String and grit wind round cart axles and ruin the wheel bearings. This part closes each end of a PP wheel hub and turns with it. From the hub's end face, the bore is 39.98 mm across at its mouth, with a small lead-in, and narrows slightly to 39.91 mm at the bearing, 4.5 mm down. In the middle stands a fixed steel collar, 22 mm across. A fixed leg is 2.5 mm beyond the hub's end. The part carries no axle load, but must stay in place from -10 to 50 °C without fasteners. Two go in every wheel, so 200,000 are needed a year.

A shallow PP cap presses into the hub. Since the hub is PP too, both grow alike with heat and the grip stays. At 40.2 mm the skirt is 0.2 to 0.3 mm tight, and a lead-in at its foot starts it straight.

The skirt reaches 4.5 mm down to the bearing's outer ring, which turns with it. That ring sets the depth, and the cap's face ends level with the hub, 2.5 mm short of the leg.

The 23 mm hole leaves 0.5 mm all round the fixed collar. This is narrow enough to hold back most string and grit, and it does not rub. Face and skirt are both about 1.5 mm thick, so the cap cools evenly in the mould. Its shape has no undercut.

The part in OpenSCAD (millimetres):

```openscad
// Bearing cover. Thread guard: pressed into the hub down to the outer ring, it closes the bore and runs close round the fixed collar.
//
// z = 0 is the skirt's foot, on the outer ring; z = 4.5 is the outer face, level with the hub's end.

$fn = 96;

HUB_W = 55;
BEARING_W = 12;
HUB_LEAD = 0.3;
SEAT_Y = 11;
COVER_D = 40.2;
COVER_H = HUB_W / 2 - SEAT_Y - BEARING_W;
COVER_T = 1.5;
COVER_BORE = 23;
COVER_EDGE_R = 0.5;

bore = COVER_BORE / 2;
skirt = COVER_D / 2;
under = COVER_H - COVER_T;
lean = 0.1;

module section() {
    // fillet in the inner corner, under the cover
    offset(r = -COVER_EDGE_R) offset(delta = COVER_EDGE_R)
        polygon(concat(
            [[bore, under], [skirt - COVER_T - lean, under], [skirt - COVER_T, 0], [skirt - HUB_LEAD, 0],
             [skirt, 3 * HUB_LEAD]],
            // rounded outer edge
            [for (a = [0 : 5 : 90])
                [skirt - COVER_EDGE_R * (1 - cos(a)), COVER_H - COVER_EDGE_R * (1 - sin(a))]],
            [[bore, COVER_H]]
        ));
}

module cover() {
    rotate_extrude() section();
}

cover();
```
